This is the body of a power steering gearbox: a horizontal cylinder, with a vertical output shaft 52 mm in front of its axis. Heights are from the cylinder axis, lengths from the output shaft (left negative), in mm.

- Piston: 70 diameter, runs from −75 to a stop at +50; its 38 diameter nose reaches 65.
- Valve unit: joint at −92, 70 spigot, four M10 on a 66 square; oil for the output chamber arrives 39 in front, 15 up.
- Output shaft: 32 diameter, needle cups 39 × 20 centred 34 and 130 down, a 42 seal below. Teeth sweep 29.7 radius from 18 down to 22 up.
- Lid: joint 46 up, 60 spigot, M10 at ±31 by ±23.
- Steel frame plate: face 26 behind the shaft, 61 to 157 down, its top edge sloping down to the left.

Loads are 100 bar and 840 N m about the shaft. 3,000 a year.

Pressure, bearing seats and an awkward outside shape call for one ductile-iron sand casting with cores. The barrel is 84 mm across, which leaves 7 mm of wall: 10 MPa × 35 / 7 = 50 MPa. The tower round the teeth is thinner in front, 36 − 31 = 5 mm: 10 MPa × 31 / 5 = 62 MPa, a quarter of the 250 MPa at which common ductile iron yields.

The cored holes leave 2 mm for boring. The needle seats are one 39 mm bore right through the neck, so they are in line. The lid's 60 mm bore runs down to 20 mm below the cylinder axis and so clears the teeth at their lowest setting. A 5 mm gallery is drilled aslant from the valve joint into the output chamber, under a cast rib.

The steel plate is welded on before the needle seats are finished, or the heat would pull them out of line. Ductile iron needs preheat, nickel-iron filler and slow cooling, or the seam turns brittle. The neck is 48 mm wide at its waist, so 840 N m puts 17.5 kN on one flank. Both flanks therefore run straight back to the flat seat, and the pull enters the wall along its line.

The tower's sides and the bosses have 1.5° of draft, and corners are blended for the foundry.

The part in build123d (millimetres):

```python
"""Housing. The output shaft stands on the z axis, and the front is -y.

The cylinder's axis, which is also that of the worm inside it, lies along x at y = 52, z = 224:
take 224 from z to get the brief's heights.
"""

from functools import cache
from math import cos, hypot, radians, sin, tan
from build123d import *

CENTRES, WORM_Z = 52, 224  # shaft centres
WORM_AXIS = Plane((0, CENTRES, WORM_Z), x_dir=(0, 1, 0), z_dir=(1, 0, 0))
DRAFT = 1.5
SLOPE = tan(radians(DRAFT))
BORE = 70
TRAVEL = 19
PISTON_X = (-56, 28)
STOP_X = 31
FLANGE_X, FLANGE_R, FLANGE_BOLT, LUG_R, FLANGE_BACK_X, BARREL_R = -92, 43, 33, 9.7, -80, 42
FLANGE_BOLTS = [(a * FLANGE_BOLT, b * FLANGE_BOLT) for a in (-1, 1) for b in (-1, 1)]
BARREL = [(0, FLANGE_X), (60, FLANGE_X), (60, FLANGE_BACK_X - 0.5), (BARREL_R, FLANGE_BACK_X + 1, 3), (BARREL_R, 51, 5), (29, 58.5, 8), (28, 75, 7), (0, 76.5)]
TOP_Z, TOWER_R, TOWER_HALF, TOWER_BACK, TOWER_Z, SHOULDER_Z, LUG_Z = 270, 36, 41.5, 56, 196.5, (237, 242), 246
COVER_BOLT_X, COVER_BOLT_Y, COVER_LUG_R = 31, 23, 10.5
COVER_BOLTS = [(a * COVER_BOLT_X, b * COVER_BOLT_Y) for a in (-1, 1) for b in (-1, 1)]
BOLT_D = 10
BOLT_TAP = 15.2
BOLT_DRILL = 17.6
BOLT_CORE = 8.5
NECK_Z, NECK_R, WAIST_R, COLLAR_R, COLLAR_Z, PAD_Z = 65, 27.25, 24, 29.25, 165, (72, 160)
NECK_SIDE = [(NECK_R, 88, 4), (WAIST_R, 94.5, 4), (WAIST_R, 119.5, 4), (26.5, 124.5, 4), (26.5, COLLAR_Z + 8)]
NECK = [(NECK_R, NECK_Z, 1.5), *NECK_SIDE]
WEB_Y, WEB = (20, 29), [(-47, 170.5, 2), (-33, 170.5, 8), (-22, 161), (22, 161), (33, 170.5, 8), (45.5, 170.5, 2), (48, 175.5, 1), (45.5, 181, 5), (46.5, 210), (-47, 210)]
SCALLOP, SCALLOP_R = (-39, -10, 158), 15.5  # in the neck's left side; it runs out to the front
DATUM_D, SPOT_D, DATUMS = 15, 11, [(-63, 16, 191.5, CENTRES), (64, 22, 241.5, CENTRES), (17, -27, 96, 0)]  # x, face y, z, foot y
SPOT_DEPTH = SPOT_D / 2 / tan(radians(118 / 2))
DATE_PAD = (-68.5, 8.5, WORM_Z, 20)
GALLERY_D, GALLERY, GALLERY_END, RIB_R = 5, (-39, 15), (-39, 23.5, -24), 8  # from the flange to the sector chamber
GALLERY_SEAT_D, SMALL_SEAT_DEPTH = 8.5, 1.2  # O-ring recess
BORE_END_X, CHAMBER_R, CHAMBER_Z, COVER_BORE, DOME_R, DOME_X = PISTON_X[1] + TRAVEL + 1, 31, (204, 250), 60, 22.5, 68.5
STOCK = 2  # what boring takes from the cored holes
NEEDLE_D = 39
OUT_SEAL_D = 42
OUT_SEAL_W = 7
OUT_SEAL_Z = 74.5
BACKING_T = 2
OUT_CLIP_D, OUT_CLIP_W, OUT_CLIP_Z = 44.5, 1.85, OUT_SEAL_Z - BACKING_T  # DIN 472 groove
PLATE_Y = 26
PORT_TOP = 55


def outline(points):
    """A polygon; a third number rounds that corner."""
    with BuildSketch() as sketch:
        Polygon(*[p[:2] for p in points], align=None)
        for p in points:
            if len(p) > 2:
                fillet(sketch.vertices().sort_by_distance(p[:2])[0], p[2])
    return sketch.sketch


def turned(points, at=Plane.XY, mode=Mode.ADD):
    """Revolves an outline; ends that are off the axis are joined to it."""
    points = [(0, points[0][1])] * (points[0][0] > 0) + list(points) + [(0, points[-1][1])] * (points[-1][0] > 0)
    revolve(at.location * (Plane.XZ * outline(points)), Axis(at.origin, at.z_dir), mode=mode)


def ring(d0, d1, z0, z1, mode=Mode.ADD):
    revolve(Plane.XZ * outline([(d0 / 2, z0), (d1 / 2, z0), (d1 / 2, z1), (d0 / 2, z1)]), Axis.Z, mode=mode)


def hole(at, along, *steps):
    """A hole of one or more (diameter, depth) steps, at a point or at each of a list."""
    points = at if isinstance(at, list) else [at]
    add([Solid.make_cylinder(d / 2, depth, Plane(p, z_dir=along)) for p in points for d, depth in steps], mode=Mode.SUBTRACT)


def facing(y):
    return Plane.XZ.offset(-y)


def tower_plan(r, half, flank, back):
    """Round in front, with flat flanks that run out to the sides, and draft from there to the back."""
    s, c = sin(radians(flank)), cos(radians(flank))
    corner = (half - r * s) * s / c - r * c
    side = [(r * s, -r * c), (half, corner)][:1 + (half > r)] + [(half + SLOPE * (back - corner), back)]
    with BuildSketch() as plan:
        with BuildLine():
            ThreePointArc((-r * s, -r * c), (0, -r), side[0])
            Polyline(*side, *[(-x, y) for x, y in side[::-1]])
        make_face()
        fillet(plan.vertices().filter_by(lambda v: abs(v.X) > r), 6)
    return plan.sketch


def storey(plan, z0, z1, lean, edge):
    """A plan raised from z0 to z1; its underside leans for draft and has a round edge."""
    with BuildPart() as block:
        extrude(Plane.XY.offset(z1) * plan, z0 - z1 - 20, dir=(0, 0, 1))
        split(bisect_by=Plane((0, 0, z0)).rotated((-lean, 0, 0)))
        fillet(block.faces().sort_by(Axis.Z)[0].edges(), edge)
    return block.part


def boss(x, y, z, foot, d):
    turned([(0, 0), (d / 2, 0, 1.2), (d / 2 + SLOPE * (foot - y), foot - y)], Plane((x, y, z), x_dir=(1, 0, 0), z_dir=(0, 1, 0)))


@cache
def flange_plan():
    """The joint between housing and valve housing: four lugs, and a bulge for the gallery."""
    near, far = FLANGE_BOLT - LUG_R, FLANGE_BOLT + LUG_R
    with BuildSketch() as plan:
        Circle(FLANGE_R)
        for s in (1, -1):
            add(outline([(-far, s * near, LUG_R - 0.2), (far, s * near, LUG_R - 0.2), (far, s * far, LUG_R - 0.2), (0, s * (far + SLOPE * far), 60), (-far, s * far, LUG_R - 0.2)][::s]))
        with Locations(GALLERY):
            Circle(RIB_R + 0.5)
    return plan.sketch


def rib_section(x):
    """The gallery's rib where it crosses x, with its feet blended into the barrel."""
    up = GALLERY[1] + (GALLERY_END[1] - GALLERY[1]) * (x - FLANGE_X) / (GALLERY_END[2] - FLANGE_X)
    front = GALLERY[0] - RIB_R
    foot = lambda y, *corner: (-(BARREL_R ** 2 - y ** 2) ** 0.5 + 0.2, y, *corner)
    return WORM_AXIS.offset(x) * outline([(0, 0), foot(up - RIB_R - 7), foot(up - RIB_R - 2, 5), (front, up - RIB_R + 3, RIB_R - 1),
                                          (front, up + RIB_R - 0.5, RIB_R - 0.5), foot(up + RIB_R, 5), foot(up + RIB_R + 4)])


def pad():
    """The neck's flanks run straight back to the plate, so that the welds' pull enters its wall at a tangent."""
    side = [(NECK_R, PAD_Z[0], 3), *NECK_SIDE]
    return extrude(facing(0) * outline(side + [(-x, *rest) for x, *rest in side[::-1]]), PLATE_Y, dir=(0, 1, 0), mode=Mode.PRIVATE)


@cache
def housing_body():
    """The casting's outside. It is drawn along y and parts on the worm's axis."""
    with BuildPart() as barrel:
        turned(BARREL, WORM_AXIS)
        extrude(WORM_AXIS.offset(FLANGE_X) * flange_plan(), 180, dir=(1, 0, 0), mode=Mode.INTERSECT)
        fillet(barrel.edges(Select.NEW).filter_by(lambda e: e.bounding_box().min.X > FLANGE_X + 5), 2)
    with BuildSketch() as lugs:
        Circle(TOWER_R - 0.5)
        inner, outer, front, r = COVER_BOLT_X - COVER_LUG_R, TOWER_HALF - 0.4, -COVER_BOLT_Y - COVER_LUG_R, COVER_LUG_R - 0.4
        add(outline([(-outer, front, r), (-inner, front, r), (-inner, -10), (inner, -10), (inner, front, r), (outer, front, r), (outer + 0.6, -8), (-outer - 0.6, -8)]))
        fillet(lugs.vertices().filter_by(lambda v: abs(v.X) < COVER_BOLT_X and v.Y < -COVER_BOLT_Y and abs(hypot(v.X, v.Y) - TOWER_R + 0.5) < 0.01), 6)
    low, high = tower_plan(TOWER_R, TOWER_HALF - 1.5, 48, TOWER_BACK), tower_plan(TOWER_R, TOWER_HALF, 38, TOWER_BACK)
    with BuildPart() as body:
        # sector tower and the collar under it
        add(storey(low, TOWER_Z, SHOULDER_Z[0], 4, 3))
        loft([Plane.XY.offset(SHOULDER_Z[0]) * low, Plane.XY.offset(SHOULDER_Z[1]) * high], ruled=True)
        extrude(Plane.XY.offset(SHOULDER_Z[1]) * high, TOP_Z - SHOULDER_Z[1], dir=(0, 0, 1))
        add(storey(tower_plan(COLLAR_R, COLLAR_R, 90 - DRAFT, WEB_Y[1] + 3), COLLAR_Z, CHAMBER_Z[0], DRAFT, 3))
        fillet(body.edges(Select.NEW), 3)
        # cylinder, gallery rib and cover lugs
        add(barrel.part)
        fillet(body.edges(Select.NEW), 4)
        loft([rib_section(FLANGE_BACK_X - 4), rib_section(-TOWER_HALF + 4)], ruled=True)
        add(storey(lugs.sketch, LUG_Z, TOP_Z, 20, 2.5))
        # bosses
        for x, y, z, foot in DATUMS[:2]:
            boss(x, y, z, foot, DATUM_D)
        fillet(body.edges(Select.NEW), 2)
        boss(*DATE_PAD, 17)
        # neck, the pad for the plate, the web, and the gusset behind the valve unit's oil ports
        turned(NECK)
        turned([(0, -SCALLOP_R), (SCALLOP_R, -SCALLOP_R, SCALLOP_R - 1), (SCALLOP_R + SLOPE * 40, 40 - SCALLOP_R)], Plane(SCALLOP, z_dir=(0, -1, 0)), Mode.SUBTRACT)
        boss(*DATUMS[2], DATUM_D)
        add(pad())
        extrude(facing(WEB_Y[1]) * outline(WEB), WEB_Y[1] - WEB_Y[0], dir=(0, -1, 0), taper=DRAFT)
        loft([WORM_AXIS.offset(x) * outline([(-w, 36), (w, 36), (w, top - 3, 3), (0, top, 20), (-w, top - 3, 3)]) for x, w, top in ((FLANGE_X, 14, PORT_TOP - 1), (FLANGE_X + 7, 12, 43))], ruled=True)
    return body.part


@cache
def housing_room():
    # what the core leaves open
    with BuildPart() as room:
        turned([(BORE / 2 - STOCK, FLANGE_X), (BORE / 2 - STOCK, STOP_X + TRAVEL, 2), (DOME_R, STOP_X + TRAVEL, 2.5), (DOME_R - 1, DOME_X, 4), (0, DOME_X + 1)], WORM_AXIS)
        turned([(NEEDLE_D / 2 - STOCK, NECK_Z), (NEEDLE_D / 2 - STOCK, CHAMBER_Z[0] - 1), (CHAMBER_R, CHAMBER_Z[0], 3), (CHAMBER_R, CHAMBER_Z[1] - 3, 3),
                (COVER_BORE / 2 - STOCK, CHAMBER_Z[1] + 1), (COVER_BORE / 2 - STOCK, TOP_Z)])
    return room.part


def gallery():
    """The drilling from the flange to the sector chamber: its mouth, and the way to its end."""
    mouth = WORM_AXIS.from_local_coords((*GALLERY, FLANGE_X))
    return mouth, WORM_AXIS.from_local_coords(GALLERY_END) - mouth


with BuildPart() as housing:
    add(housing_body())
    add(housing_room(), mode=Mode.SUBTRACT)
    # cylinder, and the cover's bore, which runs on to the floor to clear the teeth; each has a lead-in for its seal
    turned([(BORE / 2 + 0.8, FLANGE_X), (BORE / 2, FLANGE_X + 1.4), (BORE / 2, BORE_END_X)], WORM_AXIS, Mode.SUBTRACT)
    turned([(COVER_BORE / 2, CHAMBER_Z[0]), (COVER_BORE / 2, TOP_Z - 1.4), (COVER_BORE / 2 + 0.8, TOP_Z)], mode=Mode.SUBTRACT)
    # bearing seats in line, seal seat and circlip groove
    hole((0, 0, NECK_Z), (0, 0, 1), (NEEDLE_D, CHAMBER_Z[0] + 2 - NECK_Z))
    turned([(OUT_SEAL_D / 2 + 0.8, NECK_Z), (OUT_SEAL_D / 2, NECK_Z + 1.4), (OUT_SEAL_D / 2, OUT_SEAL_Z + OUT_SEAL_W)], mode=Mode.SUBTRACT)
    ring(NEEDLE_D, OUT_CLIP_D, OUT_CLIP_Z - OUT_CLIP_W, OUT_CLIP_Z, Mode.SUBTRACT)
    # seat for the plate
    extrude(facing(PLATE_Y) * outline([(-30, NECK_Z - 1), (30, NECK_Z - 1), (30, PAD_Z[1]), (-30, PAD_Z[1])]), 5, dir=(0, 1, 0), mode=Mode.SUBTRACT)
    hole([(x, y, TOP_Z) for x, y in COVER_BOLTS], (0, 0, -1), (BOLT_D, BOLT_TAP), (BOLT_CORE, BOLT_DRILL))
    hole([WORM_AXIS.from_local_coords((*p, FLANGE_X)) for p in FLANGE_BOLTS], (1, 0, 0), (BOLT_D, BOLT_TAP), (BOLT_CORE, BOLT_DRILL))
    mouth, way = gallery()
    hole(mouth, (1, 0, 0), (GALLERY_SEAT_D, SMALL_SEAT_DEPTH))
    hole(mouth, way, (GALLERY_D, way.length))
    add([Solid.make_cone(SPOT_D / 2, 0, SPOT_DEPTH, Plane(p[:3], z_dir=(0, 1, 0))) for p in DATUMS], mode=Mode.SUBTRACT)

result = housing.part
```
